Under a spraying drone's tail, this part houses and carries two pumps and a flow meter; 400 are needed a year. From the aircraft's middle, x is across, y aft and z down from the flat plate that it closes against. That plate is 368 mm wide and runs from y 280 to 403, with its rear corners cut off from x ±120, y 403 to x ±184, y 387. Four M4 screws go up into the frame at x ±100, y 288 and 396. Each 0.4 kg pump is 52 mm high and has screw holes at x ±72, y 297 and 357; its inlet lies 15 mm above its feet. The meter, 57 mm high with its ports, is screwed down at x ±44, y 368, and its hoses leave upward. A suction tee stands inside at x 0, y 327, with branches 26 mm above its base, and an M20 coupling enters it from below. The battery's back face stands at y 277. Leaks and wash water must run out, and pesticide splashes are normal.

The part is a tray with three units screwed into it, so it can be filled on the bench and lifted on complete. I mould it in PA6-GF30, which is stiff at a 2.2 mm wall and holds thread-forming screws.

The bosses for pumps and meter are 11 mm high. That brings the pumps' inlets, 15 mm above their feet, level with the tee's branches at 26 mm, so the suction hoses run straight. With a depth of 82 mm, about 12 mm stays free above the meter's ports.

The front wall starts at y 280, clear of the battery. Side and rear walls lean in by 28 mm toward the floor, with edges rounded by 10 mm, and release from the mould easily. Wells in the walls bring the M4 heads up to a 2.2 mm flange at the top, so the screws stay short. A 20.5 mm hole takes the coupling, and two 10 mm holes at x ±135, y 310 drain the floor. Smaller ones would not do: surface tension can hold 9.8 mm of water at a 3 mm hole, so about 7.6 mm, with the pesticide in it, could stay on the 2.2 mm floor. A 10 mm hole can hold only 2.9 mm, and so keeps back less than 1 mm on the floor.

The part in CadQuery (millimetres):

```python
"""Tail belly. The origin lies on the plate's underside at the aircraft's middle, but here z points up and y forward, so the brief's y and z are negative."""

from math import radians, tan
import cadquery as cq

FRAME_END, FRAME_FACET_X, TAIL_INNER = 404, 120, 280
PAD_Y = 358
PAD_HALF = 32
BELLY_SCREW_X = 100
BELLY_SCREW_IN = 8
SHELL_WALL = 2.2
COVER_HALF = 185
COVER_END = 403
BELLY_DRAIN = (135, 310)
BELLY_H, BELLY_BAND, BELLY_TUCK, BELLY_R, STUD_H = 82, 24, 28, 10, 11
PUMP_X = 92
PUMP_Y = 327
PUMP_SCREW = 30
PUMP_FOOT_X = -20
METER_Y = 368
METER_SCREW = 44
SUCTION_THREAD = 20
SIDES = (1, -1)
CORNERS = [(1, -1), (1, 1), (-1, 1), (-1, -1)]
CLEAR = {4: 4.5, 20: 20.5}


def slope(a, b, across):
    """The facet through the line a to b, whose outside lies to the line's right; across: the axis that it runs along."""
    (u, v), (du, dv) = a, (b[0] - a[0], b[1] - a[1])
    return {
        "y": (cq.Vector(u, 0, v), cq.Vector(dv, 0, -du)),
        "x": (cq.Vector(0, u, v), cq.Vector(0, dv, -du)),
    }[across]


def slopes(line, across):
    return [slope(a, b, across) for a, b in zip(line, line[1:])]


def facet(a, b, c):
    a, b, c = cq.Vector(a), cq.Vector(b), cq.Vector(c)
    return a, (b - a).cross(c - a)


def above(plane):
    """All the space on the plane's outer side."""
    return cq.Workplane(plane).box(3000, 3000, 3000, centered=(True, True, False))


def faceted(facets, r, wall=0):
    """The convex body inside the facets (point, normal) and their mirror images, its edges rounded by r; with wall, the room inside it."""
    facets = facets + [
        (cq.Vector(-p.x, p.y, p.z), cq.Vector(-n.x, n.y, n.z)) for p, n in facets if abs(n.x) > 1e-6
    ]
    core = cq.Workplane().box(1200, 1200, 1200)
    for p, n in facets:
        core = core.cut(above(cq.Plane(origin=p - n.normalized() * r, normal=n)))
    core = core.solids()
    return core.shell(r - wall).union(core)


SCREWS = [
    (s * BELLY_SCREW_X, y)
    for s in SIDES
    for y in (-TAIL_INNER - BELLY_SCREW_IN, -FRAME_END + BELLY_SCREW_IN)
]


def belly_body(wall):
    half, end, low = COVER_HALF - 1, -COVER_END, -BELLY_H
    corner_y, band = PAD_Y + PAD_HALF - 3, -BELLY_BAND
    facets = [
        *slopes([(0, low), (half - BELLY_TUCK, low), (half - 1, band), (half, 0)], "y"),
        slope((half, 20), (0, 20), "y"),
        *slopes([(end, 0), (end + 1, band), (end + BELLY_TUCK, low)], "x"),
        slope((-TAIL_INNER - 5, low), (-TAIL_INNER, 0), "x"),
        facet((FRAME_FACET_X, end, 0), (FRAME_FACET_X, end + 1.5, band), (half, -corner_y, 0)),
        facet(
            (FRAME_FACET_X, end + 1.5, band),
            (FRAME_FACET_X, end + BELLY_TUCK + 3, low),
            (half, -corner_y + 1.5, band),
        ),
    ]
    body = faceted(facets, BELLY_R, wall).cut(above(cq.Plane(origin=(0, 0, 1 if wall else 0))))

    # screw pockets, open to below and to the nearest end
    grow = 8 + 0.9 * wall
    top = 0 if wall else -SHELL_WALL
    section = cq.Sketch().rect(2 * grow, 30 + grow).vertices().fillet(grow - 0.5)
    for x, y in SCREWS:
        out = 1 if y > -FRAME_END + 20 else -1
        pocket = (
            cq.Workplane(origin=(x, y + out * (30 - grow) / 2, low - 1))
            .placeSketch(section)
            .extrude(BELLY_H + 5, taper=2)
            .cut(above(cq.Plane(origin=(x, y, top))))
        )
        body = body.cut(pocket)
    return body


# Bosses on the floor for pumps and flow meter
STUDS = [
    *[(s * (PUMP_X + PUMP_FOOT_X), -PUMP_Y + k * PUMP_SCREW) for s, k in CORNERS],
    *[(s * METER_SCREW, -METER_Y) for s in SIDES],
]
floor = -BELLY_H + SHELL_WALL
length = STUD_H + 1
stud = cq.Solid.makeCone(7.5 / 2, 7.5 / 2 - length * tan(radians(1)), length)
pilot = cq.Solid.makeCone(2.9 / 2 - length * tan(radians(0.5)), 2.9 / 2, length)

studs = cq.Workplane(origin=(0, 0, floor - 1)).pushPoints(STUDS).eachpoint(lambda loc: stud.moved(loc))
pilots = cq.Workplane(origin=(0, 0, floor)).pushPoints(STUDS).eachpoint(lambda loc: pilot.moved(loc))

screw_holes = (
    cq.Workplane(origin=(0, 0, -SHELL_WALL - 1))
    .pushPoints(SCREWS)
    .circle(CLEAR[4] / 2)
    .extrude(SHELL_WALL + 2)
)

# drains, so wide that surface tension holds back less than 1 mm on the floor
drains = (
    cq.Workplane(origin=(0, 0, -BELLY_H - 1))
    .pushPoints([(s * BELLY_DRAIN[0], -BELLY_DRAIN[1]) for s in SIDES])
    .circle(10 / 2)
    .extrude(SHELL_WALL + 2)
)

suction_port = (
    cq.Workplane(origin=(0, -PUMP_Y, -BELLY_H - 1))
    .circle(CLEAR[SUCTION_THREAD] / 2)
    .extrude(SHELL_WALL + 2)
)

skin = belly_body(0)
room = belly_body(SHELL_WALL)

result = (
    skin.cut(room)
    .union(studs)
    .cut(pilots)
    .cut(screw_holes)
    .cut(drains)
    .cut(suction_port)
)
```
